A wind vane's long tail has to be balanced, or it swings when the boat heels. This part does that at the front end.

- It must supply 580 g mm about the vane's axis, within 20 g mm.
- It sits on the vane's plastic nose: 13.5 mm across, end face 38 mm ahead of the axis, with a central bore of 8.4 mm. The bore is straight for 7.5 mm and narrows slightly behind that.
- It may reach 20 mm ahead of that face, and should carry the nose's round shape on without a step.
- It must stay in place for years at up to 55 m/s, in salt spray and sun, without upkeep.
- 3,000 a year are needed.

The short room ahead of the nose decides the material. Even a full 13.5 x 20 mm cylinder with its shank would give only some 410 g mm in aluminium. Brass C360 is dense enough, turns quickly from bar and can be chrome-plated against salt.

The head is 13.5 mm across, to meet the nose flush, and 13 mm long, ending in a half ball. A shank 8.5 mm across and 7.5 mm long, to be knurled, is pressed into the 8.4 mm bore; its end is tapered to start straight.

A solid piece would be too heavy. A 5.5 mm hole, drilled 13.8 mm deep from the shank's end, trims it and stays out of sight. That leaves 13.7 g with its centre 42.3 mm ahead of the axis: 13.7 x 42.3 = 580 g mm. If the vane's mass changes, only the drill's depth has to follow.

CAD program (OpenSCAD, mm):

```openscad
// Nose weight. Its origin is the centre of the nose's end face, 38 mm ahead of the vane's axis; z points ahead.

$fn = 96;

NOSE_D = 13.5;
CAP_L = 13;
SHANK_D = 8.5;
SHANK_L = 7.5;
TRIM_D = 5.5;
TRIM_L = 13.8;  // drilled until the weight balances the tail

shank = SHANK_D / 2;
cap = NOSE_D / 2;

module weight() {
    rotate_extrude()
        polygon(concat(
            [
                [cap, 0], [shank, 0], [shank, 1 - SHANK_L], [shank - 0.4, -SHANK_L], [TRIM_D / 2, -SHANK_L],
                [TRIM_D / 2, TRIM_L - SHANK_L], [0, TRIM_L - SHANK_L + 0.3 * TRIM_D]
            ],
            [for (a = [90 : -360 / $fn : 0]) [cap * cos(a), CAP_L - cap + cap * sin(a)]]
        ));
}

weight();
```
